A coloured plate decorates the front of a toy robot's left thigh and covers an opening where the thigh's two side shells meet.

Coordinates: x from the seam toward the leg's outer side (the robot's left), y up from the plate's middle, depth back from the plate's front face.
- The opening is 30.9 mm tall. Its sides run from x = -8.6 and 11.9 at the bottom to -10.5 and 8.2 at y = 13, then cut in to -8.1 and 6.1 at the top.
- The shells' skin is 1.8 mm thick. It lies 2 to 3 mm behind the front face at the seam and falls back about 0.4 mm toward the opening's sides. Along the opening's lower edge it steps back to depth 5.7.
- Behind the skin each shell has a slot from depth 6.3 to 7.7, within y = ±5.1, out to x = -11.6 and 12.9.
- Ribs in the shells stop the plate at depth 7.7.
- It goes in before the shells close, and must withstand a 90 N pull, the toy test of EN 71-1 for a part over 6 mm that a child can grip.
- 100,000 a year.

The shells close round this plate, so they can hold it without glue or screws. Two tabs at its back, 10 mm tall and 2 mm thick, lie in the slots behind the skin. A 90 N pull puts 45 N on each. At up to 4 mm out, that would bend a 1.2 mm tab, the thickest that slots from depth 6.3 have room for, at 180 / 2.4 = 75 MPa, and ABS yields at about 40 MPa. At 2 mm the stress is 180 / 6.7 = 27 MPa, which ABS bears.

The front of the tabs lies at depth 5.6, so I ask the shells' designer to begin the slots at depth 5.5 instead of 6.3; without that the plate won't go in. The back of the skin lies at 3 + 0.4 + 1.8 = 5.2 mm at most beside the tabs, so the slots stay clear of it.

At the opening's lower edge the back of the skin lies at 5.7 + 1.8 = 7.5 mm, so the plate needs deep sides to reach behind it: 7.6 mm from the face to the ribs. A solid block that deep would sink in the mould, so I hollow it from behind and leave 1.7 mm of face and sides.

The outline is 30.4 mm tall and fits the opening with 0.1 mm of play at the back. The sides taper by 1° toward the front, and a 1.2 mm bevel softens the rim. A two-plate mould parted along the outline makes it.

The part in FreeCAD (millimetres):

```python
"""Thigh plate left. Its front face lies at Z = 0 and Z points forward, so depth runs toward -Z."""

import math
import FreeCAD as App
import Part
from FreeCAD import Vector

THIGH_PLATE = [(0, -15.2), (11.6, -14.91), (8, 13), (6, 15.05), (0, 15.2), (-8, 15), (-10.3, 13), (-8.4, -14.99)]
THIGH_PLATE_DEEP = 7.6


def tan(angle):
    return math.tan(math.radians(angle))


def outward(a, b):
    """The normal on the right of the edge from a to b."""
    length = math.dist(a, b)
    return Vector((b[1] - a[1]) / length, (a[0] - b[0]) / length, 0)


def mitre(point, m, n, by):
    """A corner between edges with the normals m and n, once these have moved out by so much."""
    return point + (m + n) * (by / (1 + m.dot(n)))


def outline(corners, grow=0.0, z=0.0):
    """A closed wire through corners (x, y), grown all round."""
    points = []
    for k, corner in enumerate(corners):
        m, n = outward(corners[k - 1], corner), outward(corner, corners[(k + 1) % len(corners)])
        points.append(mitre(Vector(corner[0], corner[1], z), m, n, grow))
    return Part.makePolygon(points + [points[0]])


def pad(corners, z0, z1, grow=0.0, taper=1.0):
    """An outline drawn along Z. It has its size at Z = 0 and narrows by taper toward +Z."""
    return Part.makeLoft([outline(corners, grow - z * tan(taper), z) for z in (z0, z1)], True, True)


def bevelled(corners, back, bevel, taper=1.0):
    """A plate with its face on the plane and a bevelled rim."""
    sections = [((back - bevel) * tan(taper), -back), (0, -bevel), (-bevel * 1.2, 0)]
    return Part.makeLoft([outline(corners, grow, z) for grow, z in sections], True, True)


def tabs(corners, back):
    """The two tabs by which a plate is trapped behind the walls of both halves."""
    low, high = (pick(x for x, y in corners) for pick in (min, max))
    return Part.makeBox(high - low + 2 * 1.2, 10, 2, Vector(low - 1.2, -5, -back))


corners = THIGH_PLATE
back = THIGH_PLATE_DEEP

plate = bevelled(corners, back, 1.2).fuse(tabs(corners, back)).removeSplitter()
plate = plate.cut(pad(corners, -back - 1, -1.7, -1.7)).removeSplitter()

result = plate
Part.show(result)
```
